Adults stop the robot by pressing a tab at the back of its neck. It must be easy to find by eye and by touch, and kind to a child's head that bumps into it. Yearly quantity 1,000.

The datum is the switch's seat on the neck, on the plunger's axis, pointing outward.
- Plunger: 6 mm across, its tip at 10 mm. It travels 3 mm inward.
- Switch flange: 14 mm across, 1 mm high.
- The neck's block behind it is flat, 23 mm wide.
- The head has a slot, 52 mm wide and centred on the tab, whose rear edge is 30 mm from the seat while the head is level. The head nods 20° either way; tipped right back, it brings that edge to 25 mm from the seat. Gaps between head and tab must exceed 12 mm.

Expect a thumb's push of up to 50 N. There is no room for a fixing on the outside.

A soft part with a clean face suits injection-moulded TPU, in orange so that it stands out against a pale robot.

The slot sets the width: 52 less twice 12 mm allows 28, and I take 26 mm, which leaves 13 mm on each side. The height of 34 mm gives a thumb room. The face lies 12 mm from the seat, 18 mm inside the slot's rear edge while the head is level. With the head tipped right back 25 - 12 = 13 mm is left, still over the 12 mm.

The tab is a hollow cap, 7 mm deep with a 2 mm wall, rounded by 1.2 mm at the front edge. A boss in its middle has a 6.1 mm bore, into which the plunger is glued. The plunger's tip meets the back of the front wall, so the push goes straight into it and the glue only keeps the tab on.

The rim and the boss end 5 mm from the seat. After 3 mm of travel the boss is still 1 mm clear of the switch's flange, so the switch always reaches its end.

The part in CadQuery (millimetres):

```python
"""Stop tab."""

import math
import cadquery as cq

DRAFT = 1
LIGHT_WALL = 2
GLUE_GAP = 0.1
TAB_W = 26
TAB_H = 34


def tan(degrees):
    return math.tan(math.radians(degrees))


def rounded(width, height, radius):
    return cq.Sketch().rect(width, height).vertices().fillet(radius).reset()


def tapered(width, height, radius, z0, z1, draft=DRAFT):
    """A rounded block that narrows from z0 to z1."""
    shrink = abs(z1 - z0) * tan(draft)
    start = rounded(width, height, radius)
    end = rounded(width - 2 * shrink, height - 2 * shrink, radius - shrink)
    return (
        cq.Workplane("XY", origin=(0, 0, z0))
        .placeSketch(start, end.moved(cq.Location(cq.Vector(0, 0, z1 - z0))))
        .loft(ruled=True)
    )


PLUNGER_D, TAB_T = 6, 7


def tab_body(inset):
    return tapered(TAB_W - 2 * inset, TAB_H - 2 * inset, 4 - inset, -TAB_T - inset, -inset, 2)


def make_stop_tab():
    """z = 0 is the face that is pressed."""
    post = (
        cq.Workplane("XY", origin=(0, 0, -TAB_T))
        .circle((PLUNGER_D + 3) / 2)
        .extrude(TAB_T - 1, taper=-DRAFT)
    )
    bore = (
        cq.Workplane("XY", origin=(0, 0, -LIGHT_WALL))
        .circle((PLUNGER_D + GLUE_GAP) / 2)
        .extrude(-TAB_T)
    )
    return (
        tab_body(0)
        .faces(">Z").edges().fillet(1.2)
        .cut(tab_body(LIGHT_WALL))
        .union(post)
        .cut(bore)
    )


result = make_stop_tab()
```
